Inside a compressor's horizontal oil tank, something must lead the oil from near the floor up to the outlet port. Pressure is the same inside and outside it.

Datum: the centre of the tank's flat front wall, on its inner face; y into the tank, z up. The outlet is a G1/2 thread through the wall at the datum, 21 mm across. The tank is 186 mm in diameter inside and 360 mm long. At rest the oil stands about 9 mm below the datum. A baffle crosses the tank at y 239.

The flow is 20 l/min of mineral oil at up to 95 °C. The inlet must stay well covered but must not draw settled dirt off the floor. The part is fixed to the front wall before the tank is closed, and cannot be reached afterwards. We build 1,500 tanks a year.

The simplest path from the port to the sump is a straight tube at 45°. One mitre cut lets it stand flat on the front wall, and it needs neither a bend nor an elbow. It is sawn from 30 × 2 mm tube in S235 and welded on all round: at the wall its top stands at z 21, about 30 mm above the resting oil, and a gap there would draw air into the oil. Oil wets it inside and out, so it stays bare.

The 26 mm bore clears the 21 mm port. At 20 l/min the oil moves at 333,000 / 531 = 630 mm/s, slow enough to cost little pressure.

The centreline is 100 mm long, which puts the middle of the mouth 71 mm below the port. Its upper edge is then at z −60, about 50 mm under the resting oil. Its lower edge is at z −81, some 12 mm above the floor, so settled dirt is left behind.

The model, in OpenSCAD:

```openscad
// Dip tube. The origin is the brief's datum, but the axes are turned:
// z runs down the tube's centreline into the tank, x down toward the front wall,
// each at 45 degrees. The slanted cut lies on the wall.

$fn = 96;

DIP_TUBE = [30, 2, 100];

d = DIP_TUBE[0];
wall = DIP_TUBE[1];
length = DIP_TUBE[2];
eps = 0.01;

module tube() {
    translate([0, 0, -d])
        difference() {
            cylinder(d = d, h = d + length);
            translate([0, 0, -eps])
                cylinder(d = d - 2 * wall, h = d + length + 2 * eps);
        }
}

// Everything below the 45 degree plane through the origin
module below_slant() {
    rotate([90, 0, 0])
        linear_extrude(height = 2 * d, center = true)
            polygon([[-d, -d - 1], [d, -d - 1], [d, d], [-d, -d]]);
}

difference() {
    tube();
    below_slant();
}
```
